This is the turning output of a robot joint and the front half of its planet carrier, for 90 Nm of peak torque and a standing 2.81 kN with 98 Nm of bending; 1,200 a year. Measured rearward from the output face, the next link fits a 60 mm boss 3 mm high, whose foot has a 2 mm radius that the link's edge must clear, with six M4 screws on 50 mm and six lugs, 30 to 54 mm across and 3.5 mm deep, with 8 mm ribs between; a 26.14 mm cap lies flush, 3.5 mm thick, on six M2 screws on 20 mm, and a 12.3 mm sun gear must pass through. A bearing of 70 mm bore with a 75 mm inner ring spans 4.5 to 9.5 mm, followed by an M70 × 0.75 nut to 12.8 mm; three 5 mm planet pins on 48.6 mm start at 6.3 mm, their 38.7 mm wheels span 19.7 to 23.7 mm, a 58.2 mm rear plate begins at 24.3 mm, and a fixed 65.8 mm gear nose reaches to 11.6 mm.

Each pin brings 90/0.0243/3 = 1,235 N at peak, and the link's threads and the bearing seat share the same piece. It is 7075-T6.

The 70 mm seat and the thread are turned in one chucking. A 73 mm shoulder stops the bearing's inner ring. The threaded collar is hollowed to 66.4 mm, 0.3 mm clear of the fixed gear.

Three posts, 13.2 mm long, are milled from a turned ring between the wheels, with 0.6 mm of clearance. They carry the rear plate on M2.5 screws and dowels, so the pins are held at both ends.

Pin holes are reamed to 4.975 mm for a 4.8 mm press. Their drilled ends stop 1.1 mm short of the lug pockets. A rear groove, 6.3 mm deep, saves weight and leaves 1.3 mm under the pockets. These thin floors are the price of the short length.

The part in FreeCAD (millimetres):

```python
"""Output flange. z runs forward along the axis from the joint's rear face; the output face is at z = 53."""

import math
import FreeCAD as App
import Part
from FreeCAD import Vector


class Round(float):
    """A corner of a turned contour that has this radius."""


ORIGIN, X, UP = Vector(0, 0, 0), Vector(1, 0, 0), Vector(0, 0, 1)
LEAD = 0.3  # lead-in chamfer of bores, spigots and holes
EDGE = 0.3  # chamfer of the outer edges
SEAM = 0.15  # chamfer at a seam
PIN_PRESS = 0.025
POINT = 140  # drill point
PITCH = {2: 0.4, 2.5: 0.45, 3: 0.5, 4: 0.7}
LENGTH = 53
SMALL_THREAD = 2
SMALL_THREAD_DEPTH = 5
MAIN_BEARING = (70, 81, 5)
MAIN_BEARING_Z = 43.5
MAIN_BEARING_TOP = MAIN_BEARING_Z + MAIN_BEARING[2]
MODULE = 0.6
SUN_TEETH = 18
WHEEL_TEETH = 63
PLANETS = 3
SUN_SHIFT = 0.25  # thickens the hollow sun's rim; the wheel is shifted back as much
PLANET_RADIUS = MODULE * (SUN_TEETH + WHEEL_TEETH) / 2
PLANET_ANGLES = [360 * k / PLANETS for k in range(PLANETS)]
WHEEL_TIP = MODULE * (WHEEL_TEETH + 2 - 2 * SUN_SHIFT)
BOSS_D, BOSS_ROUND, SHOULDER_D, SHOULDER_TOP = 60, 2, 73, 50
OUTPUT_CIRCLE, OUTPUT_THREAD, OUTPUT_THREAD_DEPTH = 50, 4, 7
SPOKES, SPOKE_WIDTH, POCKET_INNER, POCKET_OUTER, POCKET_DEPTH, POCKET_ROUND = 6, 8, 30, 54, 3.5, 2.1
POCKET_ANGLES = [360 * k / SPOKES for k in range(SPOKES)]
SPOKE_ANGLES = [a + 180 / SPOKES for a in POCKET_ANGLES]
CAP_D = 26.2
CAP_SCREW_CIRCLE = 20
CAP_SEAT = 49.5
FLANGE_REAR, FLANGE_BORE = 41.9, 13.5  # the sun passes through it
FLANGE_GROOVE = (25.2, 38.4, 48.2)  # weight groove: inside, outside, floor
RETAINER_THREAD = MAIN_BEARING[0]
COLLAR_BORE, COLLAR_REAR, COLLAR_RELIEF = 66.4, 40.2, (69, 43.1, 44.4)  # relief of the thread: diameter, from, to
CARRIER_D = 58.2
POST_END = 28.7
POST_INNER, POST_GAP, POST_ROUND = 42, 0.6, 1
POST_ANGLES = [a + 180 / PLANETS for a in PLANET_ANGLES]
POST_CIRCLE = 51.2
POST_SPREAD = 7
POST_THREAD = 2.5
POST_THREAD_DEPTH = 6.5
POST_SCREW_ANGLES, POST_DOWEL_ANGLES = [a - POST_SPREAD for a in POST_ANGLES], [a + POST_SPREAD for a in POST_ANGLES]
POST_DOWEL, POST_DOWEL_Z, PLANET_PIN, PLANET_PIN_Z = (2.5, 6), 26.2, (5, 19.8), 26.9
REAM_STOCK, REAM_ROOM = 0.2, 0.8  # a blind reamed hole is drilled this much smaller and deeper
FLANGE_REAR_OUTSIDE = [(RETAINER_THREAD, COLLAR_REAR, 0.5), (MAIN_BEARING[0], MAIN_BEARING_TOP), (SHOULDER_D, MAIN_BEARING_TOP)]
FLANGE_FRONT_OUTSIDE = [(SHOULDER_D, SHOULDER_TOP, SEAM), (BOSS_D, SHOULDER_TOP, Round(BOSS_ROUND)), (BOSS_D, LENGTH, EDGE)]
FLANGE_REAR_BORE = [(COLLAR_BORE, COLLAR_REAR), (COLLAR_BORE, FLANGE_REAR), (FLANGE_BORE, FLANGE_REAR, LEAD)]
FLANGE_FRONT_BORE = [(FLANGE_BORE, CAP_SEAT, LEAD), (CAP_D, CAP_SEAT), (CAP_D, LENGTH, SEAM)]


def polar(radius, angle):
    return Vector(radius * math.cos(math.radians(angle)), radius * math.sin(math.radians(angle)), 0)


def on_circle(diameter, angles):
    return [polar(diameter / 2, a) for a in angles]


def at(hole, points, z):
    """Copies of a hole on a face that looks to the front."""
    return [hole.translated(p + UP * z) for p in points]


def under(hole, points, z):
    """Copies of a hole on a face that looks to the rear."""
    return at(hole.rotated(ORIGIN, X, 180), points, z)


def pattern(shape, angles):
    return [shape.rotated(ORIGIN, UP, a) for a in angles]


def line(start, end):
    return Part.LineSegment(start, end).toShape()


def arc(start, middle, end):
    return Part.Arc(start, middle, end).toShape()


def turned(outside, inside):
    """A turned piece from its half section, whose sized corners are square."""
    corners = outside + inside[::-1]
    points = [Vector(d / 2, 0, z) for d, z, *_ in corners]
    cuts = []
    for k, p in enumerate(points):
        size = corners[k][2] if len(corners[k]) == 3 else 0
        back = (points[k - 1] - p).normalize() * size
        ahead = (points[(k + 1) % len(points)] - p).normalize() * size
        cuts.append((p + back, p + (back + ahead) * (1 - math.sqrt(0.5)), p + ahead, size))
    edges = []
    for (start, middle, end, size), following in zip(cuts, cuts[1:] + cuts[:1]):
        if size:
            edges.append(arc(start, middle, end) if isinstance(size, Round) else line(start, end))
        edges.append(line(end, following[0]))
    return Part.Face(Part.Wire(edges)).revolve(ORIGIN, UP, 360)


def band(inside, outside, start, end):
    """A plain ring."""
    return turned([(outside, start), (outside, end)], [(inside, start), (inside, end)])


def drilling(*steps, lead=LEAD):
    """A hole that goes down from z = 0 in steps of (diameter, depth), with a chamfered mouth and a drill point."""
    wall, top = [], 0
    for d, depth in steps:
        wall, top = wall + [(d, -top), (d, -depth)], depth
    if lead:
        wall = [(steps[0][0] + 2 * lead, 0), (steps[0][0], -lead)] + wall[1:]
    tip = top + steps[-1][0] / 2 / math.tan(math.radians(POINT / 2))
    return turned(wall, [(0, 0), (0, -tip)])


def core_depth(thread, depth):
    return depth + 2 * PITCH[thread]


def tapping(thread, depth, lead=SEAM):
    return drilling((thread, depth), (thread - PITCH[thread], core_depth(thread, depth)), lead=lead)


def reaming(d, depth):
    return drilling((d, depth), (round(d - REAM_STOCK, 1), depth + REAM_ROOM))


def prism(edges, start, end, corner):
    """An upright block with rounded corners."""
    block = Part.Face(Part.Wire(edges)).extrude(UP * (end - start))
    upright = [e for e in block.Edges if e.BoundBox.ZLength > (end - start) / 2]
    return block.makeFillet(corner, upright).translated(UP * start)


def wedge(inside, outside, spoke):
    """The opening between two of six spokes, centred on +x."""
    near, far = [180 / SPOKES - math.degrees(math.asin(spoke / d)) for d in (inside, outside)]
    a, b = polar(inside / 2, -near), polar(inside / 2, near)
    c, d = polar(outside / 2, far), polar(outside / 2, -far)
    return [arc(a, X * (inside / 2), b), line(b, c), arc(c, X * (outside / 2), d), line(d, a)]


def post_outline():
    """The carrier's post between two planet wheels, centred on +x."""
    room = WHEEL_TIP / 2 + POST_GAP

    def half_angle(r):
        return 180 / PLANETS - math.degrees(math.acos((r**2 + PLANET_RADIUS**2 - room**2) / (2 * r * PLANET_RADIUS)))

    def side(start, end, angle):
        wheel = polar(PLANET_RADIUS, angle)
        return arc(start, wheel + ((start + end) * 0.5 - wheel).normalize() * room, end)

    inner, outer = POST_INNER / 2, CARRIER_D / 2
    near, far = half_angle(inner), half_angle(outer)
    a, b = polar(inner, -near), polar(inner, near)
    c, d = polar(outer, far), polar(outer, -far)
    return [arc(a, X * inner, b), side(b, c, 180 / PLANETS), arc(c, X * outer, d), side(d, a, -180 / PLANETS)]


flange = turned(FLANGE_REAR_OUTSIDE + FLANGE_FRONT_OUTSIDE, FLANGE_REAR_BORE + FLANGE_FRONT_BORE)
flange = flange.cut(band(COLLAR_RELIEF[0], SHOULDER_D, *COLLAR_RELIEF[1:]))
post = prism(post_outline(), POST_END, FLANGE_REAR, POST_ROUND)
flange = flange.fuse(pattern(post, POST_ANGLES)).removeSplitter()
flange = flange.cut(band(FLANGE_GROOVE[0], FLANGE_GROOVE[1], FLANGE_REAR, FLANGE_GROOVE[2]))
pocket = prism(wedge(POCKET_INNER, POCKET_OUTER, SPOKE_WIDTH), LENGTH - POCKET_DEPTH, LENGTH, POCKET_ROUND)  # takes a driving lug of the next link
flange = flange.cut(pattern(pocket, POCKET_ANGLES)).removeSplitter()

mouths = []
for e in flange.Edges:
    middle = e.valueAt((e.FirstParameter + e.LastParameter) / 2)
    if e.CenterOfMass.z > LENGTH - 0.01 and POCKET_INNER / 2 - 0.1 < math.hypot(middle.x, middle.y) < POCKET_OUTER / 2 + 0.1:
        mouths.append(e)
flange = flange.makeChamfer(SEAM, mouths)

holes = at(tapping(OUTPUT_THREAD, OUTPUT_THREAD_DEPTH), on_circle(OUTPUT_CIRCLE, SPOKE_ANGLES), LENGTH)
holes += at(tapping(SMALL_THREAD, SMALL_THREAD_DEPTH, lead=0), on_circle(CAP_SCREW_CIRCLE, POCKET_ANGLES), CAP_SEAT)
holes += under(reaming(PLANET_PIN[0] - PIN_PRESS, PLANET_PIN_Z + PLANET_PIN[1] - FLANGE_REAR), on_circle(2 * PLANET_RADIUS, PLANET_ANGLES), FLANGE_REAR)
holes += under(tapping(POST_THREAD, POST_THREAD_DEPTH), on_circle(POST_CIRCLE, POST_SCREW_ANGLES), POST_END)
holes += under(reaming(POST_DOWEL[0] - PIN_PRESS, POST_DOWEL_Z + POST_DOWEL[1] - POST_END), on_circle(POST_CIRCLE, POST_DOWEL_ANGLES), POST_END)

result = flange.cut(holes).removeSplitter()
Part.show(result)
```
